This piece cushions the upper arm, about 100 mm wide, inside the cuff of a wearable robot's elbow brace. The cuff's wrap, soft neoprene that folds open to let the arm in, has a flat bottom 7.3 mm wide, bends of 51 mm inside radius, walls 109.3 mm apart and 43 mm high, then edges that turn inward through 60° at 18 mm radius. Laid flat, each half of the wrap has its corners at these distances behind the elbow pivot and round from the bottom middle: (54, 0), (23, 68), (50, 141), (118, 155), (167, 137), (167, 0) mm. The first five are rounded to radii of 80, 50, 30, 70 and 28 mm. A sewn edging covers the outer 3.5 mm of its rim. On each wall two rivet heads stand 0.4 mm proud of the wrap, 70 and 126 mm behind the pivot. The lining is glued to the wrap. Skin contact and sweat are normal. The need is two a year.

Between a 100 mm arm and walls 109.3 mm apart there are 4.6 mm a side. Foam 4 mm thick leaves 101.3 mm, so the arm goes in without force and the strap does the rest.

It is one flat blank, knife-cut and bent into the wrap, with no seam against the skin. At two a year a template or plotter file is all the tooling it needs.

The outline follows the wrap but stays inside it: 6.7 mm at the bottom of the elbow end, where both are rounded to 80 mm, and 6 to 9 mm at the rear and, once bent in, along the upper edges. That clears the 3.5 mm lap of the edging everywhere, so the lining can be peeled out without touching a stitch. Its corners have radii of 24 mm or more and do not curl up.

There are no holes. The foam runs over the rivet heads and takes up their 0.4 mm.

CAD program (FreeCAD, mm):

```python
"""Upper lining, as bent into the wrap. x runs to the rear, with the elbow pivot at x = 118; z = 0 is the underside of its bottom."""

import math
import FreeCAD as App
import Part
from FreeCAD import Vector

PLAY = 0.3  # endwise, on the elbow's pivot
PLATFORM_Y = 50
SHELL_T = 2
WRAP_T = 2
LINING_T = 4
STAY_T = 3.04
PIVOT_L = 12
UPPER_CUFF_Y = PLATFORM_Y + PIVOT_L - PLAY - STAY_T
UPPER_R = 53
UPPER_FLAT = UPPER_CUFF_Y - SHELL_T - UPPER_R
UPPER_SECTION = [(UPPER_FLAT, UPPER_R - WRAP_T, 90), (43, 18, 60), (20, 0, 0)]
UPPER_LINING = [(180, 0, 0), (148, 65, 44), (173, 128, 26), (236, 141, 60), (279, 125, 24), (279, 0, 0)]
CENTRE_R = 80


def polar(start, angle, along, across=0):
    a = math.radians(angle)
    return (start[0] + along * math.cos(a) - across * math.sin(a), start[1] + along * math.sin(a) + across * math.cos(a))


def girth(section, thickness):
    """Where each straight and each bend of a section ends, along the middle of the sheet."""
    marks = [0]
    for straight, radius, angle in section:
        marks += [marks[-1] + straight, marks[-1] + straight + math.radians(angle) * (radius + thickness / 2)]
    return marks[:-1]


def on_section(section, thickness, w, lift=0):
    """y and z at girth w, lift outward from the middle of the sheet."""
    point, heading, left = (0, thickness / 2), 0, abs(w)
    for straight, radius, angle in section:
        step = min(left, straight) if angle else left
        point, left = polar(point, heading, step), left - step
        radius += thickness / 2
        turn = min(math.degrees(left / radius), angle)
        point = polar(polar(point, heading, 0, radius), heading + turn, 0, -radius)
        heading, left = heading + turn, left - math.radians(turn) * radius
    y, z = polar(point, heading, 0, -lift)
    return (math.copysign(1, w) * y, z)


def band(section, thickness, x, length):
    """Sheet bent to a section on each side, from x on."""
    marks = girth(section, thickness)
    edges = []
    for side in (1, -1):
        for lift in (-thickness / 2, thickness / 2):
            for k, (a, b) in enumerate(zip(marks, marks[1:])):
                start, middle, end = (Vector(x, *on_section(section, thickness, side * w, lift)) for w in (a, (a + b) / 2, b))
                if k % 2:
                    edges.append(Part.Arc(start, middle, end).toShape())
                else:
                    edges.append(Part.LineSegment(start, end).toShape())
        tip = [Vector(x, *on_section(section, thickness, side * marks[-1], lift)) for lift in (-thickness / 2, thickness / 2)]
        edges.append(Part.LineSegment(*tip).toShape())
    profile = Part.Face(Part.Wire(Part.sortEdges(edges)[0]))
    return profile.extrude(Vector(length, 0, 0)).removeSplitter()


def cuff_blank(outline):
    """The flat outline, the same to both sides."""
    corners = [(*outline[0][:2], CENTRE_R)]
    corners += [(x, -w, r) for x, w, r in outline if r] + [(x, w, r) for x, w, r in outline[::-1] if r]
    points = [Vector(x, w, 0) for x, w, r in corners]
    bends = []
    for k, (x, w, r) in enumerate(corners):
        corner = points[k]
        before = (points[k - 1] - corner).normalize()
        after = (points[(k + 1) % len(points)] - corner).normalize()
        half = before.getAngle(after) / 2
        inward = (before + after).normalize()
        reach = r / math.tan(half)
        bends.append((corner + before * reach, corner + inward * (r / math.sin(half) - r), corner + after * reach))
    edges = []
    for k, bend in enumerate(bends):
        following = bends[(k + 1) % len(bends)]
        edges.append(Part.LineSegment(bend[2], following[0]).toShape())
        edges.append(Part.Arc(*following).toShape())
    return Part.Wire(edges)


def rolled(outline, section, thickness):
    """A blank rolled to a section, its edge square to the sheet."""
    rim = cuff_blank(outline).discretize(Number=241)[:240]
    edges = []
    for lift in (-thickness, thickness):
        curve = Part.BSplineCurve()
        curve.interpolate(
            Points=[Vector(p.x, *on_section(section, thickness, p.y, lift)) for p in rim],
            PeriodicFlag=True,
            Parameters=[float(k) for k in range(241)],
        )
        edges.append(curve.toShape())
    start, end = min(p.x for p in rim), max(p.x for p in rim)
    sheet = band(section, thickness, start - 5, end - start + 10)
    pieces, _ = sheet.generalFuse([Part.makeRuledSurface(*edges)])
    return min(pieces.Solids, key=lambda solid: solid.BoundBox.XLength)


def inside(section):
    """The section of the lining that lies in a wrap."""
    return [(straight, radius and radius - LINING_T, angle) for straight, radius, angle in section]


result = rolled(UPPER_LINING, inside(UPPER_SECTION), LINING_T)
Part.show(result)
```
